Four charge lights on a battery's circuit board have to show on its front face. Please design the piece that brings their light out and closes the openings against dust.

The front wall has four upright slots, 2.1 x 8.1 mm. Taking the first slot's centre as zero, the others are at 8, 16 and 24 mm. The wall is 1.2 mm thick at the slots, because its outer face is sunk 0.3 mm below the surrounding rim. The board's surface lies 8.9 mm behind the wall's inner face. The spring tail of a push button starts at 28 mm, on the same inner face, and must stay free.

Each light should fill its slot evenly and be readable in daylight. The battery is sealed afterwards, so the piece must stay put for life. Quantity: 18,000 a year.

One piece for all four slots means one moulding to handle and one glue joint. It is moulded in opal polycarbonate, which spreads each lamp over its whole slot.

Four bars of 2 x 8 mm fill the slots with 0.05 mm to spare on each side. They are 1.5 mm long, so they end level with the rim, 0.3 mm proud of the sunk face, where a thumb wipes them clean.

Behind the wall a plate 29 x 12 mm and 1.5 mm thick joins the bars. It stops the piece from passing through, covers the gaps round the slots and takes the glue. It ends 2.5 mm beyond the last slot's centre, which leaves 1.5 mm to the button's tail. Its back stays 7.4 mm from the board, clear of the parts there. All of it draws straight out of a two-part mould.

The lamps need a screen between them. With a lamp behind each slot and no screen, its neighbour's slot lies 8 mm aside and the plate 7.4 mm ahead, so a dark slot beside a lit one still gets about a fifth of its light, (1 / (1 + (8 / 7.4)²))² = 0.21, and the charge can be read one light too high. So a self-adhesive black foam block of 20 x 12 x 8 mm is stuck to the plate's back, and the board presses it to 7.4 mm. It reaches from 2 to 22 mm and has a 4 x 8 mm opening for each of the two middle lamps; the outer two stand just past its ends, so that 4 mm of foam parts each lamp from the next. Within the plate, stray light has 5 mm to go sideways to the next slot, between foam and wall, which swallow most of it. The board's designer is asked to centre the lamps behind their slots, and to keep other parts out from under the block's 20 x 12 mm.

CAD program (FreeCAD, mm):

```python
"""Light guide. x points out through the wall, whose inner face is at x = 198.5; the first slot's centre is at y = -20, z = 0."""

import FreeCAD as App
import Part
from FreeCAD import Vector

PACK_FACE = 200
HEAD_WALL = 1.5
LIGHT_Y = -8
LIGHT_PITCH = 8
LIGHT = (2, 8)

FACE_IN = PACK_FACE - HEAD_WALL
LIGHT_YS = [LIGHT_Y + (k - 1.5) * LIGHT_PITCH for k in range(4)]

# The plate; a black foam block on its back, from y = -18 to 2, parts the lamps
plate = Part.makeBox(1.5, LIGHT_YS[-1] - LIGHT_YS[0] + 5, LIGHT[1] + 4,
                     Vector(FACE_IN - 1.5, LIGHT_YS[0] - 2.5, -LIGHT[1] / 2 - 2))
plate = plate.makeFillet(1, [e for e in plate.Edges if e.BoundBox.XLength > 1])

lights = [Part.makeBox(HEAD_WALL, LIGHT[0], LIGHT[1], Vector(FACE_IN, y - LIGHT[0] / 2, -LIGHT[1] / 2))
          for y in LIGHT_YS]
guide = plate.multiFuse(lights).removeSplitter()

result = guide
Part.show(result)
```
